Two plates make up the hand-moved link of a robot arm's controller, and this is the front one. Its datum is the middle of its back face, with pivots at x = ±30. The rear plate's spacer meets that face around the middle, with 2.6 mm pegs, 2.4 mm long, at (11.8, -7.2) and (7.6, 4), and takes a central 2.9 mm tapping screw from the front.

At x = -30 a fixed post lies 0.3 mm behind the face. It carries a flush 9.5 mm square potentiometer whose 2.6 mm rotor must turn freely. A felt ring, 17 x 13 x 3 mm, has to brake this pivot by about 11 N mm.

At x = 30 this plate holds another such potentiometer, 4.8 mm thick, shaft backward, pins toward the middle. It reads a finger that has a 7.7 mm journal in a 15.5 mm recess 2.2 mm deep, starting 0.1 mm behind the face. Indoor use; 100 a year.

The plate is PLA, 80 x 20 x 5 mm with a 12.8 mm waist, printed on its outer face so that the boss and the felt's groove come out on top.

A 4.8 mm potentiometer in a 5 mm plate leaves almost nothing to seat it. A boss 15 mm across and 2 mm high on the back gives it a 2.2 mm ledge. The same boss has an 8 mm bore for the finger's journal, so the hand's side force stays off the sensor's shaft. Crush ribs hold the case, and it can be pushed out.

At the other end the felt lies in a 2 mm groove. With the 0.3 mm gap it is squeezed from 3 to 2.3 mm, so the plates set the friction and not the screw's tightness. The rim inside the groove keeps the post's potentiometer in its window, with a 5.2 mm hole clear of its rotor.

One peg hole is round. The other is a slot, 0.6 mm longer, for spacing errors.

CAD program (CadQuery, mm):

```python
"""Link front."""

from math import atan2, degrees, sqrt
import cadquery as cq

FIT = 0.15  # a side, where a printed pocket locates a part
CRUSH, CRUSH_RIB_D = 0.15, 1.4  # by which each crush rib is tight, so that it takes up the scatter of a print
LEAD_IN = 0.4
LAYER = 0.2
POT_W, POT_T, POT_HUB_D = 9.5, 4.8, 2.6
POT_WINDOW_L = 20
POT_RIB_PITCH = 6
CASE_CLEAR = 3.3
BLADE_T = 5
BLADE_W = 20
RUB_GAP = 0.1
BOSS_D = 15
BOSS_H = 2
JOURNAL_D = 8
JOURNAL_LEAD = 0.3
LINK_L = 60
LINK_WAIST = (12.8, 12, 20)
LINK_BORE, LINK_SEAT = 6.6, 3
PEG_D, PEG_H, PEGS = 2.6, 2.4, [(11.8, -7.2), (7.6, 4)]
PEG_SLOT = 0.6  # by which the second peg's hole is longer
FELT_D = 17
FELT_BORE = 13
FELT_SUNK = 2


def bearing(start, end):
    return degrees(atan2(end[1] - start[1], end[0] - start[0]))


def waisted(length, width, corner, waist, ease, thickness):
    """The blank of a link, about its middle, from z = 0 upward."""
    narrow, short, long = waist
    half = [(length / 2, width / 2), (long / 2, width / 2), (short / 2, narrow / 2)]
    top = half + [(-x, y) for x, y in reversed(half)]
    return (
        cq.Workplane("XY")
        .polyline(top + [(x, -y) for x, y in reversed(top)])
        .close()
        .extrude(thickness)
        .edges("|Z")
        .filter(lambda e: abs(e.Center().x) < long)
        .fillet(ease)
        .edges("|Z")
        .filter(lambda e: abs(e.Center().x) > long)
        .fillet(corner)
    )


def ribbed_pocket(length, width, play, depth, side_pitch, lead=LEAD_IN):
    """A pocket from z = 0 downward for a case of that size; pairs of crush ribs on its sides take up the play."""
    beyond = CRUSH_RIB_D - 2 * CRUSH
    ribs = (
        cq.Workplane("XY")
        .rarray(side_pitch, width + beyond, 2, 2)
        .circle(CRUSH_RIB_D / 2)
        .extrude(-depth)
    )
    mouth = (
        cq.Workplane("XY")
        .rect(length + 2 * (play + lead), width + 2 * (play + lead))
        .extrude(-(lead + play + CRUSH + LAYER), taper=45)
    )
    return (
        cq.Workplane("XY")
        .rect(length + 2 * play, width + 2 * play)
        .extrude(-depth)
        .cut(ribs)
        .union(mouth)
    )


def pot_seat():
    """The window for a trimmer that goes in from z = 0, with room for its pins toward -x, and the bore of the pivot in the boss behind it."""
    half = POT_W / 2 + FIT
    ledge, step = sqrt((BOSS_D / 2) ** 2 - half**2) - FIT, JOURNAL_D + RUB_GAP
    end = POT_WINDOW_L - half
    seat = ribbed_pocket(POT_W, POT_W, FIT, POT_T, POT_RIB_PITCH, lead=0)
    for start, depth in [(half, POT_T), (ledge, BLADE_T + BOSS_H)]:
        seat = seat.union(
            cq.Workplane("XY")
            .center(-(start + end) / 2, 0)
            .rect(end - start, 2 * half)
            .extrude(-depth)
        )
    # a slot, a square and an octagon let the bore be printed over the window
    floor = cq.Workplane("XY", origin=(0, 0, -POT_T))
    octagon = (
        cq.Workplane("XY", origin=(0, 0, -POT_T))
        .rect(step, step)
        .extrude(-3 * LAYER)
        .edges("|Z")
        .chamfer(step / (2 + sqrt(2)))
    )
    seat = (
        seat.union(floor.rect(step, 2 * half).extrude(-LAYER))
        .union(floor.rect(step, step).extrude(-2 * LAYER))
        .union(octagon)
    )
    bore = cq.Workplane("XY").circle(JOURNAL_D / 2).extrude(-BLADE_T - BOSS_H)
    bore_lead = (
        cq.Workplane("XY", origin=(0, 0, -BLADE_T - BOSS_H))
        .circle(JOURNAL_D / 2 + JOURNAL_LEAD)
        .extrude(JOURNAL_LEAD, taper=45)
    )
    return seat.union(bore).union(bore_lead)


def peg_slot():
    """The slot for the second of two pegs, from its mouth at z = 0 upward; its x points at the first peg."""
    hole_d, mouth_d = PEG_D + 2 * FIT, PEG_D + 2 * LEAD_IN
    mouth = (
        cq.Workplane("XY")
        .slot2D(PEG_SLOT + mouth_d, mouth_d)
        .extrude(LEAD_IN - FIT, taper=45)
    )
    return (
        cq.Workplane("XY")
        .slot2D(PEG_SLOT + hole_d, hole_d)
        .extrude(PEG_H + LEAD_IN)
        .union(mouth)
    )


def felt_groove():
    return (
        cq.Workplane("XY")
        .circle(FELT_D / 2 + FIT)
        .circle(FELT_BORE / 2 - FIT)
        .extrude(FELT_SUNK)
    )


def bridged_seat(hole, span):
    """Two steps, a slot and a square, that let a screw's seat at z = 0 be printed over its open bore."""
    return (
        cq.Workplane("XY")
        .rect(hole, span)
        .extrude(-LAYER)
        .intersect(cq.Workplane("XY").circle(span / 2).extrude(-LAYER))
        .union(cq.Workplane("XY").rect(hole, hole).extrude(-2 * LAYER))
    )


plate = (
    waisted(LINK_L + BLADE_W, BLADE_W, BLADE_W / 2 - 0.5, LINK_WAIST, 1.5, BLADE_T)
    .faces(">Z")
    .edges()
    .chamfer(LEAD_IN)
    .union(cq.Workplane("XY").center(LINK_L / 2, 0).circle(BOSS_D / 2).extrude(-BOSS_H))
    .faces("<Z")
    .edges()
    .chamfer(JOURNAL_LEAD)
    .cut(pot_seat().translate((LINK_L / 2, 0, BLADE_T)))
    .cut(felt_groove().translate((-LINK_L / 2, 0, 0)))
    # the rim inside the felt keeps the post's trimmer in its window, clear of its rotor
    .cut(cq.Workplane("XY").center(-LINK_L / 2, 0).circle(POT_HUB_D).extrude(FELT_SUNK))
    .copyWorkplane(cq.Workplane("XY", origin=(0, 0, BLADE_T)))
    .pushPoints([(0, 0)])
    .cboreHole(CASE_CLEAR, LINK_BORE, BLADE_T - LINK_SEAT)
    .cut(bridged_seat(CASE_CLEAR, LINK_BORE).translate((0, 0, LINK_SEAT)))
    .copyWorkplane(cq.Workplane(cq.Plane((*PEGS[0], 0), (1, 0, 0), (0, 0, -1))))
    .pushPoints([(0, 0)])
    .cskHole(PEG_D + 2 * FIT, PEG_D + 2 * LEAD_IN, 90, PEG_H + LEAD_IN)
    .cut(
        peg_slot()
        .rotate((0, 0, 0), (0, 0, 1), bearing(PEGS[1], PEGS[0]))
        .translate((*PEGS[1], 0))
    )
)

result = plate
```
